The robot's fixed lower body needs its front closed; the rear half is a separate part that meets this one at y = 0. Heights are from the base's top, on which it stands.

It's held by two upright posts with flat outer faces at x = ±118, each 40 mm wide. They have M2.5 threads at y = -5, at heights 22, 230 and 438. A moving cover slides down outside, and screw tips inside it sweep a radius of 123.9 mm, so nothing may stick out that far. At the top of its travel, that cover's lower edge is at 456 and must still overlap ours. Parts overhead come down to 469. A frame ring inside has a 120.3 mm radius.

A connector box 142 mm wide and 141 mm high passes through the front, centred. The cover has to be earthed through its screws. It sees clean-room air and alcohol wipes. 300 a year.

Inside there is a ring at 120.3 mm, outside screw tips at 123.9 mm. A 2 mm skin with a 122.5 mm outer radius fits between them and leaves 1.4 mm to the tips.

I cut it by laser from 5052-H32 sheet, which rolls without cracking, then roll, brush and anodise it. At both sides it runs into a flat at x = ±120. There the sheet lies full on the posts, and the countersinks for the M2.5 screws sit square. These heads need 1.55 mm of the 2 mm and end flush, clear of the sliding cover. I cut the countersinks after anodising, so that bare metal carries the earth.

The height of 464 mm overlaps the raised cover by 8 mm. The window is 148 mm wide and 144.5 mm high, about 3 mm clear of the box at its sides and top. The seam edge stops 0.2 mm short of the middle, and all edges are broken by 0.2 mm.

CAD program (build123d, mm):

```python
"""Front lower cover."""

import math
from build123d import *

UP = (0, 0, 1)
DOWN = (0, 0, -1)
STANDING = (Align.CENTER, Align.CENTER, Align.MIN)
SIDES = (-1, 1)


def swung(x, y, angle):
    c, s = math.cos(math.radians(angle)), math.sin(math.radians(angle))
    return x * c - y * s, x * s + y * c


CLEAR = {2.5: 2.9, 3: 3.4, 4: 4.5, 5: 5.5, 6: 6.6}
COUNTERSINK = 2.24  # ISO 10642 head, in thread diameters
BURR = 0.2
BASE_W = 250
BASE_T = 20
LOWER_R, LOWER_FLAT, LOWER_T, LOWER_TOP, FLAT_BEND = 122.5, 120, 2, 484, 20
WINDOW_W, WINDOW_TOP = 148, 164.5
WINDOW_ANGLE = math.degrees(math.asin(WINDOW_W / 2 / LOWER_R))
LOWER_SCREW_Z = (42, 250, 458)
SEAM_GAP, SEAM_SCREW = 0.4, 5  # the screws stand this far to each side of a seam


def drill(d, depth, mouths, way=DOWN):
    with Locations(*[Plane(mouth, z_dir=way) for mouth in mouths]):
        Cylinder(d / 2, depth, align=STANDING, mode=Mode.SUBTRACT)


def countersink(m, depth, mouths, way=DOWN):
    drill(CLEAR[m], depth, mouths, way)
    with Locations(*[Plane(mouth, z_dir=way) for mouth in mouths]):
        Cone(COUNTERSINK * m / 2, m / 2, (COUNTERSINK - 1) * m / 2, align=STANDING, mode=Mode.SUBTRACT)


def block(x, y, z, mode=Mode.ADD):
    """A box from and to, along each axis."""
    with Locations((sum(x) / 2, sum(y) / 2, sum(z) / 2)):
        Box(abs(x[1] - x[0]), abs(y[1] - y[0]), abs(z[1] - z[0]), mode=mode)


def layer(sketch, z0, z1, mode=Mode.ADD):
    extrude(Pos(0, 0, z0) * sketch, amount=z1 - z0, dir=UP, mode=mode)


def cut_edges(part):
    """Of a sheet that is rolled about z: where its two skins meet its cut faces."""
    def is_skin(face):
        x, y, _ = face.center()
        return abs(face.normal_at().dot(Vector(x, y).normalized())) > 0.5

    cut = [edge for face in part.faces() if not is_skin(face) for edge in face.edges()]
    return [edge for face in part.faces() if is_skin(face) for edge in face.edges() if edge in cut]


def outline(*points):
    """A polygon of corners (x, y) or (x, y, radius)."""
    with BuildSketch() as sketch:
        with BuildLine():
            Polyline(*[p[:2] for p in points], close=True)
        make_face()
        for x, y, radius in [p for p in points if len(p) == 3]:
            fillet(sketch.vertices().sort_by_distance((x, y, 0))[0], radius)
    return sketch.sketch


def flatted(inset):
    """The lower cover's plan, so far inside its skin."""
    with BuildSketch() as sketch:
        Circle(LOWER_R - inset)
        Rectangle(2 * (LOWER_FLAT - inset), BASE_W, mode=Mode.INTERSECT)
        fillet(sketch.vertices(), FLAT_BEND - inset)
    return sketch.sketch


side = -1
window = outline((0, 0), *[swung(0, -BASE_W, s * WINDOW_ANGLE) for s in SIDES])

height = LOWER_TOP - BASE_T
with BuildPart() as part:
    layer(flatted(0), 0, height)
    layer(flatted(LOWER_T), 0, height, Mode.SUBTRACT)
    block((-BASE_W, BASE_W), (side * SEAM_GAP / 2, side * BASE_W), (0, height), Mode.INTERSECT)
    if window:
        layer(window, 0, WINDOW_TOP - BASE_T, Mode.SUBTRACT)
    chamfer(cut_edges(part), BURR)
    for s in SIDES:
        countersink(2.5, LOWER_T, [(s * LOWER_FLAT, side * SEAM_SCREW, z - BASE_T) for z in LOWER_SCREW_Z], (-s, 0, 0))

result = part.part
```
